Two servo motors and a toothed belt on a machine's travelling saddle need a cover against chips and oil mist, split in two so that each half comes off sideways past the cables; this part is the front, top and back of the far half. From the point straight below the middle of the whole cover's front, level with its bottom edge (x back, y to the far side, z up), it meets the other half at y = -74 and a welded side sheet at y = 165, and a cable carrier's bracket stands on top at z = 357, held by an M4 screw at (151, -60.5). Belt pulleys reach z = 341 as far back as x = 199, a motor reaches z = 224 at x = 415, the motors' cables run as far back as x = 503, and a slide rises in front to z = 242; the roof of the slide's hood passes at x = -4, up to z = 287, and the bearing plate under the belt reaches forward to x = 5, from z = 262 to 294; the motors' heat must get out, and 60 are needed a year.

It carries little more than itself, so 1.52 mm DC01 will do, laser-cut and folded from one strip with three bends.

The top is flat for 318 mm, over the pulleys, with 14 mm to spare under the sheet. Behind them it slopes down by 70 mm, because the motor there is lower. The back stands at x = 568, clear of the cables, and runs to the bottom edge. The front wall is only 90 mm high: it ends at z = 267, so the slide can rise beneath it. It stands 4 mm behind the hood's roof and 3 mm ahead of the bearing plate.

Twelve slots of 95 x 6 mm in the back let the motors' heat out on the side away from the cutter. A clinch nut in the top takes the carrier's M4, since the sheet is too thin for a thread. The edge stops 0.5 mm short of the other half.

CAD program (FreeCAD, mm):

```python
"""Far drive cover roof."""

import FreeCAD as App
import Part
from FreeCAD import Vector

SKIN = 1.52
CLINCH = {4: (5.4, 7.9, 2), 5: (6.4, 8.7, 2), 6: (8.7, 11, 4)}


def row(count, pitch, middle=0.0):
    return [middle + (k - (count - 1) / 2) * pitch for k in range(count)]


def pair(half, middle=0.0):
    return [middle - half, middle + half]


HEAD_Y = 90
HEAD_HALF = 165
BOX_X = 3332
BOX_L = 568
BOX_H = 357
BOX_RIDGE = 318
BOX_DROP = 70
BOX_BROW = 90
CHAIN_EAR = 10
Z_CHAIN_W = 75
Z_CHAIN_R = 90
Z_CHAIN_X = 3303
Z_CHAIN_Y = HEAD_Y - 108


def drilled(shape, places, d, depth):
    """Round holes; one at a thread's major diameter is tapped right through."""
    return shape.cut([Part.makeCylinder(d / 2, depth, p, Vector(0, 0, -1)) for p in places])


def fold(t, y0, y1, section):
    """Folded sheet, with one section all along Y. The section is a list of (x, z) corners on the sheet's outside, which lies to the left of the way along it.
    The walls are bent at an inside radius of one thickness."""
    points = [Vector(x, y0, z) for x, z in section]
    ways = [(b - a).normalize() for a, b in zip(points, points[1:])]
    normals = [Vector(-way.z, 0, way.x) for way in ways]
    r = 2 * t

    def side(depth):
        edges, start = [], points[0] - normals[0] * depth
        for p, n, m in zip(points[1:-1], normals, normals[1:]):
            centre = p - (n + m) * (r / (1 + n.dot(m)))
            a, b = centre + n * (r - depth), centre + m * (r - depth)
            middle = centre + (n + m).normalize() * (r - depth)
            edges += [Part.LineSegment(start, a).toShape(), Part.Arc(a, middle, b).toShape()]
            start = b
        end = points[-1] - normals[-1] * depth
        return edges + [Part.LineSegment(start, end).toShape()]

    first = Part.LineSegment(points[0] - normals[0] * t, points[0]).toShape()
    last = Part.LineSegment(points[-1], points[-1] - normals[-1] * t).toShape()
    wire = Part.Wire(side(0) + [last] + side(t)[::-1] + [first])
    return Part.Face(wire).extrude(Vector(0, y1 - y0, 0))


def slot(x, y, z, length, width, depth):
    """Slot along Y, cut from x towards -X."""
    r, h = width / 2, (length - width) / 2
    a, b = Vector(x, y - h, z - r), Vector(x, y + h, z - r)
    c, d = Vector(x, y + h, z + r), Vector(x, y - h, z + r)
    wire = Part.Wire([
        Part.LineSegment(a, b).toShape(),
        Part.Arc(b, Vector(x, y + h + r, z), c).toShape(),
        Part.LineSegment(c, d).toShape(),
        Part.Arc(d, Vector(x, y - h - r, z), a).toShape(),
    ])
    return Part.Face(wire).extrude(Vector(-depth, 0, 0))


Z_CHAIN_EARS = pair(Z_CHAIN_W / 2 + CHAIN_EAR, Z_CHAIN_Y - HEAD_Y)
MOUTH_W = Z_CHAIN_W - 7
BOX_MOUTH_X, BOX_SPLIT = Z_CHAIN_X + 2 * Z_CHAIN_R - BOX_X, Z_CHAIN_Y - HEAD_Y + MOUTH_W / 2  # the grey cover parts along the cable way, so that each half comes off sideways


def drive_cover_roof(y0, y1, ear):
    """Front, roof and back of one half; the origin lies straight below the middle of the whole cover's front, level with its bottom edge."""
    sheet = fold(SKIN, y0, y1, [(0, BOX_H - BOX_BROW), (0, BOX_H), (BOX_RIDGE, BOX_H), (BOX_L, BOX_H - BOX_DROP), (BOX_L, 0)])
    return drilled(sheet, [Vector(BOX_MOUTH_X, ear, BOX_H)], CLINCH[4][0], 2 * SKIN)


roof = drive_cover_roof(BOX_SPLIT + 0.5, HEAD_HALF, Z_CHAIN_EARS[1])
roof = roof.cut([slot(BOX_L, y, z, 95, 6, 2 * SKIN) for y in pair(55, 45) for z in row(6, 24, 170)])  # vents

result = roof
Part.show(result)
```
